Two closed forged eyes have to be joined for good, so that each can swing freely. One belongs to a tensioning screw: a ring of 17 mm round section with a 21 mm hole. The other belongs to a chain hook: 12 mm round section with a 17 mm hole. Neither eye can be opened.

The joint carries 24 kN in work. It must take 48 kN without lasting set and 72 kN without breaking. The pull may come from any side, and the joint is dragged over steel decks in rain and salt.

Each product has two such joints, and we build 30,000 products a year, so design for 60,000 joints. Keep the joint short, as its length adds to the tool's.

Closed eyes need a joint that closes after they are hung on it. A shackle would do, but its pin can be lost. I make an oval link from two identical U halves, 120,000 a year, and flash butt weld them.

The bar is 14 mm, which passes the smaller 17 mm hole with 3 mm to spare. Direct tension is 24,000 N / (2 × 154 mm²) = 78 MPa. Bending in the bows adds much more: the moment at the crown is about 180 N·m, which makes about 500 MPa of tension on the bow's outside and 900 MPa of compression on its inside. At 48 kN these double, and the inside passes the 1,050 MPa or so at which steel of 38 HRC yields. A slight set at the first such pull is therefore likely, so the proof load has to be tested, and each hardened link must be pulled to 48 kN once before it is sold, as chain makers do.

Each half is bent to a 19 mm centreline radius. That leaves 24 mm inside, enough for the 17 mm eye to swing. The legs run 21 mm straight to the weld, which keeps the joints out of the bows. The finished link is 66 mm long inside.

The steel is 23MnB4, whose low carbon suits welding. The whole link is hardened to 38 HRC after the weld.

The model, in FreeCAD:

```python
"""Link. One U of a link, from the welds."""

import FreeCAD as App
import Part
from FreeCAD import Vector

LINK_BAR, LINK_R, LINK_STRAIGHT = 14, 19, 42

top = Vector(LINK_STRAIGHT / 2, LINK_R, 0)
crown = Vector(LINK_STRAIGHT / 2 + LINK_R, 0, 0)
bottom = Vector(LINK_STRAIGHT / 2, -LINK_R, 0)

path = Part.Wire([
    Part.LineSegment(Vector(0, LINK_R, 0), top).toShape(),
    Part.Arc(top, crown, bottom).toShape(),
    Part.LineSegment(bottom, Vector(0, -LINK_R, 0)).toShape(),
])

profile = Part.Wire([
    Part.makeCircle(LINK_BAR / 2, Vector(0, LINK_R, 0), Vector(1, 0, 0))
])

link = path.makePipeShell([profile], True, False)

result = link
Part.show(result)
```
